We need the outer side wall of a toy robot's right track pod. It closes the pod and steadies the wheel's axle and two roller pins.

Datum: axle centre, on the plane where the tread ends. Positions are (forward, up) in mm.
- Tread: fixed strip, 1.5 thick, round circles (53, -0.5) r9, (-25.5, -0.5) r9, (0, 18.5) r22, (29.8, 30.5) r10.
- Axle: 2.5 diameter, ends 0.2 outboard; 1.7 N, 160 rpm. The wheel, radius 15, ends 2.8 inboard.
- Roller pins: 2 diameter, at (50, -5.7) and (-22.5, -5.5), ending 0.35 outboard, tight in the opposite wall. Rollers end 9.4 inboard.
- Opposite wall's 2.3 tapping screws: (45, 9), (26, 28.5), (-23, 6.5), from 9.5 inboard.
- Hub cover: 39 diameter at (0, 18.5), seated 2 outboard, 5 mm bosses for 2.3 tapping screws at (4.8, 24.2) and (-7.3, 17.2), ending 1 outboard. Its hood fills 122° about a line 30° behind upright.
- Four glued ornaments have 3 mm pegs, at (53, -0.5), (33.5, 27.7), (-25.5, -0.5) and (31.5, 6.5).

Clear the floor by 4. Drop 900. Yearly: 100,000.

The bearing, posts and screw bosses all point inward from one panel, so a single ABS moulding can carry them. The panel is 2 mm thick with a raised rim round it. A lip 2.5 mm deep lies inside the tread and locates it; it is interrupted at the wheel.

The axle runs in a 6 mm boss with a 2.8 mm hole. At 160 rpm the shaft's surface moves at only 0.02 m/s, and 1.7 N on about 2.5 x 1.7 mm is 0.4 MPa, so greased ABS will do without a bush.

The roller posts are about 9 mm long and slender, so gussets brace them at the panel. Their holes are 2.2 mm for 2 mm pins: the other wall grips the pins, and the play takes up the scatter between the walls.

Three 5 mm bosses take the closing screws. The panel is cut away under the hood but stays whole behind the hub, where two screw seats hold the cover from inside.

The part in build123d (millimetres):

```python
"""Right outer wall, drawn as the left one and mirrored.

The origin is on the robot's middle plane at floor level; outboard is -x, forward -y and up +z.
The brief's datum, the axle centre where the tread ends, is at (-67.5, 12, 15).
"""

import math
from build123d import *

THIN = 1.5
DRAFT = 1
PILOT_D, CLEAR_D, BOSS_D, WELL_D, TUBE_D, SEAT = 1.95, 2.6, 5, 5.1, 7.8, 1.6
PEG_D, PEG_PLAY = 3, 0.08  # cemented pegs
HUB_Y, HUB_Z = 12, 33.5
POD_CIRCLES = [(-41, 14.5, 9), (37.5, 14.5, 9), (HUB_Y, HUB_Z, 22), (-17.8, 45.5, 10)]
TREAD_IN = 44.2
TREAD_OUT = 67.5
OUTER_PANEL = 69.5
POD_OUT = 71.3
RIM_PROUD = 0.7
RIM_W = 3.3
TREAD_GAP = 13.5
POD_SCREWS, POD_MEET_X = [(-33, 24), (-14, 43.5), (35, 21.5)], 58
STUDS = [(-41, 14.5), (-21.5, 42.7), (37.5, 14.5)]
SMALL_HUB = (-19.5, 21.5)
PLATE_H, PLATES = 0.7, [[(-33, 37), (-19.5, 37), (-13.2, 46.5), (-13.2, 58), (-33, 58)],  # raised corner plates under the studs
                        [(-52, 21.5), (-52, 4), (-15.5, 4), (-19.5, 10.5), (-32, 10.5), (-38.5, 21.5)],
                        [(13, 4), (48, 4), (48, 21.5), (35, 21.5), (28.5, 10.5), (17, 10.5)]]
HUB_R = 19.5
HUB_SCREWS, HUB_SPIGOT = [(2.5, -7), (2.5, 7)], 1
GUARD_LEAN = 30
GUARD_HALF = 61
ROLLER_X, ROLLER_R, ROLLER_W = 55.6, 9.3, 5
TAIL_R = 6.3
TAIL_LIFT = 3.2
ROLLERS = {"front": (-38, ROLLER_R, ROLLER_R), "rear": (34.5, TAIL_R + TAIL_LIFT, TAIL_R)}  # y, z, radius
ROLLER_PIN_L, PIN_PLAY, POST_D, GUSSET_H, GUSSETS = 24, 0.2, 4.3, 10, {"front": (35, 90), "rear": (90,)}  # the pins reach both walls; the gussets' angles
DRIVE_Y = HUB_Y  # so that it lies behind the centre of mass and no roller needs a spring
WHEEL_R = 15
WHEEL_W = 7
PIN_D = 2
AXLE_D = 2.5
AXLE_L = 22.4
PIN_GRIP = 0.03
WHEEL_Z = 13.5
X, Y, Z = Vector(1, 0, 0), Vector(0, 1, 0), Vector(0, 0, 1)
CUT, KEEP = Mode.SUBTRACT, Mode.INTERSECT


def sin(angle):
    return math.sin(math.radians(angle))


def cos(angle):
    return math.cos(math.radians(angle))


def tan(angle):
    return math.tan(math.radians(angle))


def polar(radius, angle, centre=(0, 0)):
    return centre[0] + radius * cos(angle), centre[1] + radius * sin(angle)


def via(x, y):
    """A point that an arc of an outline passes through."""
    return "via", x, y


def outline(*points):
    """A face through corners (x, y), rounded corners (x, y, radius) and arcs via(x, y)."""
    spots = [Vector(*p[1:]) if p[0] == "via" else Vector(*p[:2]) for p in points]
    path = []
    for k, (point, spot) in enumerate(zip(points, spots)):
        if point[0] == "via" or len(point) == 2:
            path.append((point[0] == "via", spot))
            continue
        a, b = (spots[k - 1] - spot).normalized(), (spots[(k + 1) % len(spots)] - spot).normalized()
        half, radius = a.get_angle(b) / 2, point[2]
        path += [(False, spot + a * (radius / tan(half))), (True, spot + (a + b).normalized() * (radius / sin(half) - radius)), (False, spot + b * (radius / tan(half)))]
    edges = []
    for k, (bent, spot) in enumerate(path):
        next_bent, following = path[(k + 1) % len(path)]
        if bent:
            edges.append(Edge.make_three_point_arc(path[k - 1][1], spot, following))
        elif not next_bent:
            edges.append(Edge.make_line(spot, following))
    face = Face(Wire(edges))
    return face if face.normal_at().Z > 0 else -face


def oblong(x0, x1, y0, y1, radius=0):
    return outline(*[(x, y, radius) if radius else (x, y) for x, y in ((x0, y0), (x1, y0), (x1, y1), (x0, y1))])


def hull(circles, grow=0):
    """The face inside a belt round circles (x, y, radius), listed anticlockwise."""
    normals = [math.degrees(math.atan2(b[1] - a[1], b[0] - a[0]) - math.acos((a[2] - b[2]) / math.dist(a[:2], b[:2]))) for a, b in zip(circles, circles[1:] + circles[:1])]
    points = []
    for k, (x, y, radius) in enumerate(circles):
        start, sweep = normals[k - 1], (normals[k] - normals[k - 1]) % 360
        points += [polar(radius + grow, start, (x, y)), via(*polar(radius + grow, start + sweep / 2, (x, y))), polar(radius + grow, start + sweep, (x, y))]
    return outline(*points)


def section(*points):
    """A half section of (radius, height) points, to revolve about z."""
    return Plane.XZ * outline(*points)


def turned(*points):
    return Solid.revolve(section(*points), 360, Axis.Z)


def drafted(face, plane, depth, draft=DRAFT):
    """A sketch on a plane, raised by depth (sunk if that is negative); it narrows by the draft, or widens if that is negative."""
    if not draft:
        return plane * Solid.extrude(face, Z * depth)
    far = face.outer_wire().offset_2d(-abs(depth) * tan(draft), kind=Kind.INTERSECTION)
    return plane * Solid.make_loft([face.outer_wire(), Pos(0, 0, depth) * far], ruled=True)


def at_x(x):
    """The sketch plane of (y, z) at x."""
    return Plane.YZ.offset(x)


def at_y(y):
    """The sketch plane of (x, z) at y; it faces the front."""
    return Plane.XZ.offset(-y)


def at_z(z):
    return Plane.XY.offset(z)


def rod(d, start, way, length, draft=DRAFT):
    """A round bar of diameter d at its start, which widens along its way by the draft."""
    plane = Plane(start, z_dir=way)
    return Solid.make_cone(d / 2, d / 2 + length * tan(draft), length, plane) if draft else Solid.make_cylinder(d / 2, length, plane)


def pilot(mouth, way, depth):
    """The hole of a tapping screw, with its lead-in."""
    r = PILOT_D / 2
    return Plane(mouth, z_dir=way) * turned((0, 0), (r + 0.3, 0), (r, 0.4), (r - depth * tan(0.7), depth), (0, depth))


def well(meet, way, length):
    """The inside of a screw tube, from the face where it meets its boss: socket, screw hole, and the well for head and driver."""
    socket = BOSS_D / 2 + 0.1
    return Plane(meet, z_dir=way) * turned((0, -1), (socket + 0.2, -1), (socket, 0), (CLEAR_D / 2, 0), (CLEAR_D / 2, SEAT), (WELL_D / 2, SEAT), (WELL_D / 2 + length * tan(0.55), length), (0, length))


def within(body, shapes):
    """Those parts of bosses and ribs that lie inside a body."""
    with BuildPart() as kept:
        add(shapes)
        add(body, mode=KEEP)
    return kept.part


CASE_PLACE = Plane((TREAD_IN, DRIVE_Y, WHEEL_R), x_dir=Y, z_dir=X).location  # the drive's frame: z along the axle
GUARD_PLACE = Plane((OUTER_PANEL, HUB_Y, HUB_Z), x_dir=(0, sin(GUARD_LEAN), cos(GUARD_LEAN)), z_dir=X).location


def sector(half, grow=0):
    """The wedge of the mudguard about its own x; it narrows toward the torso, as the mould needs."""
    apex = -grow / sin(half)
    return drafted(outline((apex, 0), polar(70, -half, (apex, 0)), (70, 0), polar(70, half, (apex, 0))), at_z(8), -42, 2)


def pod_lip(x, way):
    """The lip of a wall that the tread lies on."""
    with BuildPart() as lip:
        add(drafted(hull(POD_CIRCLES, -THIN - 0.05), at_x(x), 2.5 * way, 3))
        add(drafted(hull(POD_CIRCLES, -THIN - 1.35), at_x(x), 2.5 * way, -1), mode=CUT)
        add(drafted(oblong(DRIVE_Y - TREAD_GAP, DRIVE_Y + TREAD_GAP, 0, 12), at_x(x - 4), 8, 0), mode=CUT)
    return lip.part


def roller_end(way):
    """The face of the post that reaches a roller along +x or -x."""
    return ROLLER_X - way * (ROLLER_W / 2 + 0.25)


def roller_posts(x, way):
    """The posts of a wall that carry the rollers' pins, with their gussets."""
    length, posts = abs(roller_end(way) - x), []
    gusset = within(drafted(oblong(0, GUSSET_H + 1, -0.65, 0.65), at_z(length), -length - 0.5, -0.55),
                    drafted(outline((0, -0.5), (GUSSET_H, -0.5), (GUSSET_H - 0.1, 1), (POST_D / 2 - 0.2, length - 0.6), (0, length - 0.6)), at_y(2), 4, 0))
    for end, (y, z, _) in ROLLERS.items():
        posts.append(rod(POST_D, (roller_end(way), y, z), -X * way, length + 0.5, 0.55))
        posts += [Plane((x, y, z), x_dir=(0, cos(angle), sin(angle)), z_dir=X * way) * gusset for angle in GUSSETS[end]]
    return posts


ROLLER_PIN_X = (TREAD_IN + TREAD_OUT - ROLLER_PIN_L) / 2  # its inner end


def pin_holes(way, depth, grip=0):
    """Holes for the rollers' pins: tight over the length grip, at the post's root, or else with play for the scatter between two walls."""
    r, tight = PIN_D / 2 + (0.01 if grip else PIN_PLAY / 2), (PIN_D - PIN_GRIP) / 2
    mouth = r + (depth - grip) * tan(0.55)
    end = [(r, depth - grip - 0.2), (tight, depth - grip), (tight, depth)] if grip else [(r, depth)]
    return [Plane((roller_end(way), y, z), z_dir=-X * way) * turned((0, 0), (mouth + 0.25, 0), (mouth, 0.4), *end, (0, depth)) for y, z, _ in ROLLERS.values()]


def make_left_outer_wall():
    boss, r = WHEEL_Z + WHEEL_W + 0.5, AXLE_D / 2 + 0.15
    with BuildPart() as wall:
        add(drafted(hull(POD_CIRCLES, RIM_PROUD), at_x(TREAD_OUT), POD_OUT - TREAD_OUT, 3))
        fillet(wall.edges().group_by(Axis.X)[-1], 1.6)
        add(drafted(hull(POD_CIRCLES, RIM_PROUD - RIM_W + 0.5), at_x(POD_OUT), OUTER_PANEL - POD_OUT, 15), mode=CUT)
        add(within(drafted(hull(POD_CIRCLES, -1), at_x(TREAD_OUT), 5, 0), [drafted(outline(*plate), at_x(OUTER_PANEL), PLATE_H, 15) for plate in PLATES]))
        with BuildPart(mode=Mode.PRIVATE) as guard_room:
            add(GUARD_PLACE * sector(GUARD_HALF, 0.2))
            add(GUARD_PLACE * turned((0, -40), (HUB_R + 1.3, -40), (HUB_R + 1.3, -0.6), (HUB_R + 0.7, 0), (0, 0)), mode=CUT)
        add(guard_room.part, mode=CUT)
        add(pod_lip(TREAD_OUT, -1))
        add([rod(BOSS_D, (POD_MEET_X, y, z), X, TREAD_OUT - POD_MEET_X + 0.5) for y, z in POD_SCREWS] + roller_posts(TREAD_OUT, -1))
        add([pilot((POD_MEET_X, y, z), X, 10) for y, z in POD_SCREWS] + pin_holes(-1, ROLLER_PIN_X + ROLLER_PIN_L + 0.4 - roller_end(-1)), mode=CUT)
        add(CASE_PLACE * rod(AXLE_D + 3.5, (0, 0, boss), Z, TREAD_OUT - TREAD_IN - boss + 0.5, 3))  # the axle's outer bearing, greased; it runs at 0.02 m/s
        add(CASE_PLACE * turned((0, boss), (r + 0.5, boss), (r, boss + 0.5), (r, AXLE_Z + AXLE_L + 0.7), (0, AXLE_Z + AXLE_L + 0.7)), mode=CUT)
        add([rod(PEG_D + PEG_PLAY, (TREAD_OUT - 0.1, y, z), X, 5, 0) for y, z in STUDS + [SMALL_HUB]], mode=CUT)
        add([GUARD_PLACE * rod(TUBE_D, (x, y, -HUB_SPIGOT - SEAT), Z, SEAT) for x, y in HUB_SCREWS])
        add([GUARD_PLACE * well((x, y, -HUB_SPIGOT), -Z, 3) for x, y in HUB_SCREWS], mode=CUT)
    return wall.part


AXLE_Z = 1

result = mirror(make_left_outer_wall(), Plane.YZ)
```
